Each foot of a floor-anchored welding positioner is a flat steel plate, 12 mm thick and 115 mm wide, that sticks out 104 mm from the frame's vertical side plate. Its M16 anchor stands 80 mm out from that plate, on the foot's centre line, and needs room for a washer and a socket. The anchor pulls up to 2.6 kN when the drive reverses at full torque. Two of these pieces brace each foot against the side plate, one on each side of the anchor, so that the machine doesn't rock. The frame is painted and gets kicked and swept around; 1,600 pieces are needed a year.

Strength isn't the question here. A bare foot would see 2,600 × 80 / 2,760 = 75 MPa. It would, however, bend by about 0.13 mm at the anchor, and the table far above would magnify that.

A plate on edge cures it cheaply: 8 mm S235, laser-cut, with two 60 mm legs welded to foot and side plate. The legs stop 20 mm short of the anchor's centre, so the washer and socket stay free.

The outer corner is cut off from 20 mm up one side to 20 mm along the other. That leaves blunt 20 mm ends, which take a weld without burning away as a sharp tip would. A 24 mm eye sits 25 mm from both legs. The pieces are tumbled, since shins and brooms meet their edges.

The inner corner is cut off too. A fillet weld joins the side plate to the foot, and a square corner would land on its bead, so the legs couldn't seat. The cut runs at 45 degrees, 10 mm along each leg. It clears a bead with 7 mm legs by 2 mm, and leaves 50 mm of each leg to weld.

CAD program (FreeCAD, mm):

```python
"""Gusset."""

import FreeCAD as App
import Part
from FreeCAD import Vector

GUSSET_T = 8
GUSSET_SIDE = 60
GUSSET_NOSE = 20
GUSSET_HEEL = 10                # clears the weld between side plate and foot
GUSSET_EYE_D, GUSSET_EYE_AT = 24, 25

profile = Part.makePolygon([
    Vector(GUSSET_HEEL, 0, 0),
    Vector(GUSSET_SIDE, 0, 0),
    Vector(GUSSET_SIDE, GUSSET_NOSE, 0),
    Vector(GUSSET_NOSE, GUSSET_SIDE, 0),
    Vector(0, GUSSET_SIDE, 0),
    Vector(0, GUSSET_HEEL, 0),
    Vector(GUSSET_HEEL, 0, 0),
])
plate = Part.Face(profile).extrude(Vector(0, 0, GUSSET_T))
eye = Part.makeCylinder(GUSSET_EYE_D / 2, GUSSET_T + 2, Vector(GUSSET_EYE_AT, GUSSET_EYE_AT, -1))

result = plate.cut(eye)
Part.show(result)
```
